- 80 a year, for a driverless cart with two drive units, each hung under a pair of these bearers.
- Datum: middle of the bearer's length, on its centre line; y along the cart.
- It is welded between two cross beams whose faces stand at y = ±450.
- Above it lies the deck. Below it a pad of 80 x 440 x 25 mm is welded on, centred at y = −200 and 8 mm to one side. Deck underside and pad top are 100 mm apart.
- An 8 mm plate, 100 mm high, joins the pair at y = +250.
- Worst load: 10.5 kN upward through the pad, when the wheel of a full cart skids sideways with 6.8 kN.
- Dry hall; painted with the frame.

With 100 mm between deck and pad, the height is settled, and width and wall remain. The pad pushes 250 mm from one end, so the moment is 10.5 x 0.25 x 0.65 / 0.9 = 1.9 kNm. A 100 x 100 x 6 square tube has a modulus of 64 cm³ and sees 30 MPa.

A closed section is right here because the pad sits 8 mm off centre and twists the bearer a little, which an open channel would resist poorly. The 100 mm width also covers the 80 mm pad, although that stands to one side.

The tube is S355, sawn square to 900 mm. The cross beams close its ends, so it gets a 7 mm vent in the underside at y = +350, clear of both the pad and the joining plate.

The model, in build123d:

```python
"""Drive bearer."""

from build123d import *

STATION_PITCH = 1000
BEAM_W = 100
CROSS_WALL = 6
VENT_D = 7  # lets a closed tube breathe while it is welded
BEARER = 100
UP = (0, 0, 1)
DOWN = (0, 0, -1)
CUT = Mode.SUBTRACT


def facing(normal, points):
    """Places whose z looks along the normal."""
    return [Plane(origin=p, z_dir=normal).location for p in points]


def level(z, points, normal=UP):
    return facing(normal, [(x, y, z) for x, y in points])


def holes(d, depth, places):
    with Locations(*places):
        Cylinder(d / 2, depth, align=(Align.CENTER, Align.CENTER, Align.MAX), mode=CUT)


def tube_radius(wall):
    return 1.5 * wall


def tube(plane, w, h, wall, length):
    """A length of hollow section, about its middle."""
    with BuildSketch(plane) as section:
        RectangleRounded(w, h, tube_radius(wall))
        RectangleRounded(w - 2 * wall, h - 2 * wall, tube_radius(wall) - wall, mode=CUT)
    extrude(section.sketch, length / 2, both=True)


with BuildPart() as bearer:
    tube(Plane.XZ, BEARER, BEARER, CROSS_WALL, STATION_PITCH - BEAM_W)
    holes(VENT_D, CROSS_WALL, level(-BEARER / 2, [(0, 350)], DOWN))

result = bearer.part
```
